- Carries both aerials at a quadcopter's tail. Datum: craft centre on the floor plate's top face, x forward, z up.
- Two 5 mm round standoffs at (-167, ±18.7) stand between floor and lid, 25 mm apart. The plates end at x = -176 and -172.
- Video aerial socket at (-186, 0, 19), leaning back 30 degrees so that the aerial is upright in cruise. Flange 16 x 5.7 mm, two 2.2 mm tapping screws 12.2 mm apart, tail 4.2 mm across with a 1.8 mm coaxial lead that ends in an MMCX plug. The aerial is 150 mm long.
- Control aerial: a soft rubber body 5 mm across and 44 mm long, lying crosswise at x = -189, z = 4.5. A 3.4 mm stem with its lead leaves the middle forward. It must go in and out without tools.
- Two 5 mm tubes for optional aerials, 12.8 mm either side of the socket.
- Fitted before the lid goes on.
- 1,200 a year, used outdoors.

A leaning seat, a crosswise groove and two upright sleeves would need a mould with several slides. At 1,200 a year I print it in PA12 powder, which is springy enough for snaps.

Two sleeves slide down over the standoffs. They are 25 mm tall, so floor and lid hold them endwise. Their 4.9 mm bores are reamed 0.1 mm under the standoff and slit 0.8 mm wide, so they spring on and grip. An arch joins them to a 33 mm wide block behind the plates.

The block's sloping top is the socket's seat, with a 4.6 mm hole for its tail, a slit for the lead and two 1.7 mm pilot holes for the screws. This slit is 2.2 mm wide, so the 1.8 mm lead goes in with 0.4 mm to spare. At the 0.8 mm of the sleeves' slits it would be 1 mm too narrow, and the solid block does not spring open.

The control aerial snaps up from below into a groove. Only the 5 mm at each end has lips, 4.4 mm apart, so the soft 5 mm body squeezes through with a push of the thumb. Between them the groove is free, and a 4 mm channel lets the stem out forward. Round bosses lengthen the two tube holes.

CAD program (CadQuery, mm):

```python
"""Antenna holder. z = 0 is the ground under the craft, 19 mm below the top face of the floor plate."""

import math
import cadquery as cq

PLATE_T, ARM_T, BAY = 3, 10, 25
CLAMP_Z = 3  # the craft stands on the heads of its arm bolts
ARM_Z = CLAMP_Z + PLATE_T
MAIN_Z = ARM_Z + ARM_T
BAY_Z = MAIN_Z + PLATE_T
TAIL_POST = (-167, 18.7)
POST_D = 5
SEAT_AT, SEAT_LEAN = (-186, 0, 38), 30
HOLDER_W, HOLDER_X, HOLDER_FOOT_X = 33, (-197, -180), -193.8
TUBE_HOLE_D, TUBE_HOLE_Y, SLIT_W = 5, 12.8, 0.8
TUBE_BOSS_D, TUBE_BOSS_L, BRIDGE_R = 9.5, 9, 1.2
HOLDER_SLEEVE_D, HOLDER_GRIP, WING_H, WING_T = 8.6, 0.1, 18.5, 3.4
DIPOLE_X = -189
DIPOLE_Z = 23.5
DIPOLE_BODY = (5, 44)
DIPOLE_GRIP, LIP_GAP, LIP_L = 0.1, 4.4, 5
SMA_HOLES = 12.2
SMA_TAIL = (4.2, 7)
LEAD_SLIT_W = 2.2  # the socket's 1.8 mm lead goes in through it; the block does not spring open


def both_sides(x, y):
    return [(x, -y), (x, y)]


SEAT = cq.Plane(
    origin=SEAT_AT,
    xDir=(math.cos(math.radians(SEAT_LEAN)), 0, math.sin(math.radians(SEAT_LEAN))),
    normal=(-math.sin(math.radians(SEAT_LEAN)), 0, math.cos(math.radians(SEAT_LEAN))),
)

back, front = HOLDER_X
post_x, post_y = TAIL_POST
slope = lambda x: SEAT_AT[2] + (x - SEAT_AT[0]) * math.tan(math.radians(SEAT_LEAN))
bore, body, foot = (POST_D - HOLDER_GRIP) / 2, DIPOLE_BODY[0] / 2, BAY_Z - DIPOLE_Z

holder = (
    cq.Workplane("XZ")
    .polyline([(front, BAY_Z), (front, slope(front)), (back, slope(back)), (HOLDER_FOOT_X, 26), (HOLDER_FOOT_X, BAY_Z)])
    .close()
    .extrude(HOLDER_W / 2, both=True)
)
for x, z, radius in ((front, slope(front), BRIDGE_R), (back, slope(back), 0.8), (HOLDER_FOOT_X, 26, 2)):
    holder = holder.edges(cq.selectors.NearestToPointSelector((x, 0, z))).fillet(radius)

bosses = cq.Workplane(SEAT).pushPoints(both_sides(0, TUBE_HOLE_Y)).circle(TUBE_BOSS_D / 2).extrude(-TUBE_BOSS_L)

# An arch ends in two sleeves that fill the bay round the tail standoffs
wing_y = HOLDER_W / 2 + WING_T - 1.4
arch = (
    cq.Workplane("XY", origin=(0, 0, BAY_Z))
    .polyline([(post_x, post_y + WING_T), (front - 5, wing_y), (front - 5, -wing_y), (post_x, -post_y - WING_T)])
    .close()
    .extrude(WING_H)
    .edges("|Z and <X")
    .fillet(1)
)
opening = (
    cq.Workplane("XY", origin=(post_x, 0, BAY_Z))
    .ellipse(post_x - front + 0.5, post_y - WING_T)
    .extrude(WING_H)
)
holder = holder.union(bosses).union(arch.cut(opening))

# The sleeves are slit, and spring on to the standoffs
sleeves = (
    cq.Workplane("XY", origin=(0, 0, BAY_Z))
    .pushPoints(both_sides(*TAIL_POST))
    .circle(HOLDER_SLEEVE_D / 2)
    .extrude(BAY)
)
post = (
    cq.Workplane("XZ", origin=(post_x, post_y, BAY_Z))
    .polyline([(0, 0), (bore + 0.5, 0), (bore, 1), (bore, BAY), (0, BAY)])
    .close()
    .revolve(360, (0, 0, 0), (0, 1, 0))
)
slits = (
    cq.Workplane("XY", origin=(0, 0, BAY_Z))
    .pushPoints(both_sides(*TAIL_POST))
    .box(HOLDER_SLEEVE_D, SLIT_W, BAY, centered=(False, True, False))
)
holder = holder.union(sleeves).cut(post).cut(post.mirror("XZ")).cut(slits)

# Seat of the SMA socket, and two holes for antenna tubes
socket = (
    cq.Workplane(SEAT)
    .circle(SMA_TAIL[0] / 2 + 0.2)
    .extrude(-20)
    .moveTo(5, 0)
    .rect(10, LEAD_SLIT_W)
    .extrude(-20)
)
tubes = cq.Workplane(SEAT).pushPoints(both_sides(0, TUBE_HOLE_Y)).circle(TUBE_HOLE_D / 2).extrude(-BAY)
screws = cq.Workplane(SEAT).pushPoints(both_sides(0, SMA_HOLES / 2)).circle(1.7 / 2).extrude(-6)
holder = holder.cut(socket).cut(tubes).cut(screws)

# The dipole snaps in from below, past a lead-in; only the two ends of its groove have lips
for play, gap, width in ((-DIPOLE_GRIP, LIP_GAP, 2 * post_y), (0.2, 2 * body + 0.2, HOLDER_W - 2 * LIP_L)):
    groove = (
        cq.Workplane("XZ", origin=(DIPOLE_X, 0, DIPOLE_Z))
        .circle(body + play / 2)
        .extrude(width / 2, both=True)
        .polyline([(gap / 2, 0), (gap / 2, -2.2), (3, foot), (-3, foot), (-gap / 2, -2.2), (-gap / 2, 0)])
        .close()
        .extrude(width / 2, both=True)
    )
    holder = holder.cut(groove)

channel = cq.Workplane("XY", origin=(DIPOLE_X, 0, BAY_Z)).box(
    post_x - DIPOLE_X, 4, 2 - foot, centered=(False, True, False)
)
result = holder.cut(channel)
```
